- A machine bracket grips this pin to stop an actuator's housing from turning.
- Load: 390 N sideways, reversing with the direction of travel, 9 mm in front of the mounting plate.
- Bracket: a bush of 10 mm bore that slides on by hand from the front.
- Mounting plate: aluminium, 3.42 mm thick, with a 6.2 mm hole. The lug round the hole has an 8 mm radius.
- Behind the plate: an M6 lock nut, up to 8 mm high.
- The pin must be held with a spanner while the nut is tightened.
- Splashes and cleaning; 2,000 a year.

The sideways force bends the pin with 3.5 Nm at the plate. An M6 thread alone, 4.77 mm at its root, would see about 330 MPa, too much for 303. So a 14 mm collar stands on the plate, and the nut's pull keeps it seated while it takes the moment.

Above the collar the shank is 9.96 mm, which leaves 0.04 mm of play in the bush. Bending there is 390 × 6.5 / 97 = 26 MPa. A 1 mm chamfer at the tip finds the bush.

The stud is 12 mm long: plate and nut take up to 11.4 mm, and the tip still shows beyond the nut. Two flats on the 2.5 mm collar take a 12 mm spanner.

Everything but the flats is round, so the pin is turned from 303 bar, which cuts freely. It is then passivated against cleaning water.

The part in OpenSCAD (millimetres):

```openscad
// Torque pin.

$fn = 96;
eps = 0.01;

RUN = 0.04;
BREAK = 0.3;
PIN_D = 10;
PIN_L = 16;
PIN_STUD_L = 12;
PIN_COLLAR_D = 14;
PIN_COLLAR_T = 2.5;
PIN_AF = 12;

// Revolves a closed profile of [diameter, z] about Z.
module turned(profile) {
    rotate_extrude()
        polygon([for (p = profile) [p[0] / 2, p[1]]]);
}

// An outside diameter with both edges broken, as part of a profile.
function rim(d, z0, z1, edge = BREAK) =
    [[d - 2 * edge, z0], [d, z0 + edge], [d, z1 - edge], [d - 2 * edge, z1]];

PIN_STUD = [[6 - 1.4, -PIN_STUD_L], [6, 0.7 - PIN_STUD_L], [6, 0]];
PIN_COLLAR = rim(PIN_COLLAR_D, 0, PIN_COLLAR_T);
PIN_SHANK = [
    [PIN_D - RUN, PIN_COLLAR_T],
    [PIN_D - RUN, PIN_L - 1],
    [PIN_D - RUN - 2, PIN_L]
];

module pin() {
    difference() {
        turned(concat([[0, -PIN_STUD_L]], PIN_STUD, PIN_COLLAR, PIN_SHANK, [[0, PIN_L]]));
        // Flats across the collar
        for (a = [0, 180])
            rotate([0, 0, a])
                translate([-PIN_COLLAR_D, PIN_AF / 2, -eps])
                    cube([2 * PIN_COLLAR_D, PIN_COLLAR_D, PIN_COLLAR_T + 2 * eps]);
    }
}

pin();
```
